- Front half of a tiny camera housing that tilts under a toy quadcopter's nose. Datum: centre of the tilt axis; x along it, y rearward, z up. Millimetres.
- It turns by hand from level to 90° down, and friction must hold it.
- Side supports: faces at x ±7.7, with 3.05 pins reaching in to x ±5.2. Each pin carries a rubber ring, 3 bore and 1 thick.
- Stops in the x +7.7 support: one faces forward at y 0, above the axis; one faces up at z -1.9, ahead of it.
- The back half closes at y 0; the ribbon leaves through it.
- Camera module: 6.5 square, 3 deep, lens 4.6 across standing 1.9 forward. It goes in from behind.
- A 1 thick faceplate covers the front.
- The body above leaves 7.5 over the axis.
- 200,000 a year.

Splitting the housing on the tilt axis lets each half of the pin bores leave its mould without a slide. I make this half in ABS, which cements well to the back half, module and faceplate.

It is half a barrel, 15 mm long and 5.5 mm in radius, with an oblong snout of 13.8 x 9 mm that reaches 7.1 mm forward. That leaves 0.2 mm to each support and gives a finger something to push.

Each end has a ring seat of 4.7 mm bore, 1.3 mm deep. The gap to the 3.05 mm pin is 0.825 mm, so the 1 mm ring is squeezed by 17 %. That gives steady friction with nothing to adjust.

The module rests against a 1 mm wall between two ribs, its lens in a 4.7 mm hole. The faceplate's recess is 1.3 mm deep, so the rim protects it. A lug on one end stands 1.3 mm out, and meets one stop when level and the other after 90°.

The model, in CadQuery:

```python
"""Camera front."""

import cadquery as cq

WALL = 1.0
DRAFT = 1.0
PLAY = 0.1
BARREL_R = 5.5
BARREL_W = 15.0
SNOUT_W, SNOUT_H, SNOUT_R, SNOUT_L, SNOUT_RIM, LENS_D = 13.8, 9.0, 2.5, 7.1, 1.05, 4.6
TRUNNION_D, RING_BORE, RING_ROOM, EYE_X = 3.05, 4.7, 1.3, 5.1  # O-ring 3 x 1, squeezed by 17 % between trunnion and barrel
TILT_LUG = (2.8, 4.2, 1.9)
MODULE_W = 6.5
MODULE_FACE = 4.8


def barrel(wall=0.0):
    """The front half of the barrel, toward -y."""
    r, x = BARREL_R - wall * 1.05, BARREL_W / 2 - wall * 1.15
    half = cq.Workplane("XZ").rect(2 * x, 18).extrude(8, taper=DRAFT)
    return cq.Workplane("YZ").circle(r).extrude(x, both=True).intersect(half)


def snout(y0, y1, draft=0.0, inset=0.0):
    """The snout's outline, moved inward by inset, drawn from y0 back to y1."""
    outline = (
        cq.Sketch()
        .rect(SNOUT_H - 2 * inset, SNOUT_W - 2 * inset)
        .vertices()
        .fillet(SNOUT_R - inset)
    )
    return cq.Workplane("ZX", origin=(0, y0, 0)).placeSketch(outline).extrude(y1 - y0, taper=draft)


def trunnion_eye():
    """The bore for both trunnions, with a seat for the ring at each end."""
    eye, seat, end = TRUNNION_D / 2 + PLAY, RING_BORE / 2, BARREL_W / 2
    half = [(end - RING_ROOM, eye), (end - RING_ROOM, seat), (end - 0.3, seat), (end, seat + 0.3), (end, 0)]
    profile = [(-x, r) for x, r in reversed(half)] + half
    return cq.Workplane("XY").polyline(profile).close().revolve(360, (0, 0, 0), (1, 0, 0))


def eye_walls():
    x = (EYE_X + BARREL_W / 2) / 2
    return (
        cq.Workplane("XZ")
        .pushPoints([(-x, 0), (x, 0)])
        .rect(BARREL_W / 2 - EYE_X, 6.8)
        .extrude(8, both=True)
    )


inner, outer, thick = TILT_LUG

cavity = barrel(WALL).union(snout(-MODULE_FACE, 0, -DRAFT, WALL)).cut(eye_walls())
lens_hole = cq.Workplane("XZ").circle((LENS_D + PLAY) / 2).extrude(SNOUT_L)

clip_x = MODULE_W / 2 + WALL / 2 + PLAY * 0.75
clips = (
    cq.Workplane("XZ", origin=(0, 2 - MODULE_FACE, 0))
    .pushPoints([(-clip_x, 0), (clip_x, 0)])
    .rect(WALL + PLAY / 2, 4)
    .extrude(2)
)

# stop lug
lug = (
    cq.Workplane("YZ", origin=(BARREL_W / 2 - 0.5, 0, 0))
    .polyline([(0, inner), (0, outer), (-thick, outer - 0.4), (-thick, inner)])
    .close()
    .extrude(1.8)
)

result = (
    barrel()
    .union(snout(-SNOUT_L, -1, -DRAFT))
    .faces("<Y")
    .edges()
    .fillet(0.25)
    .cut(cavity)
    .cut(trunnion_eye())
    .cut(snout(-SNOUT_L, -MODULE_FACE - WALL, inset=SNOUT_RIM))
    .cut(lens_hole)
    .union(clips)
    .union(lug)
)
```
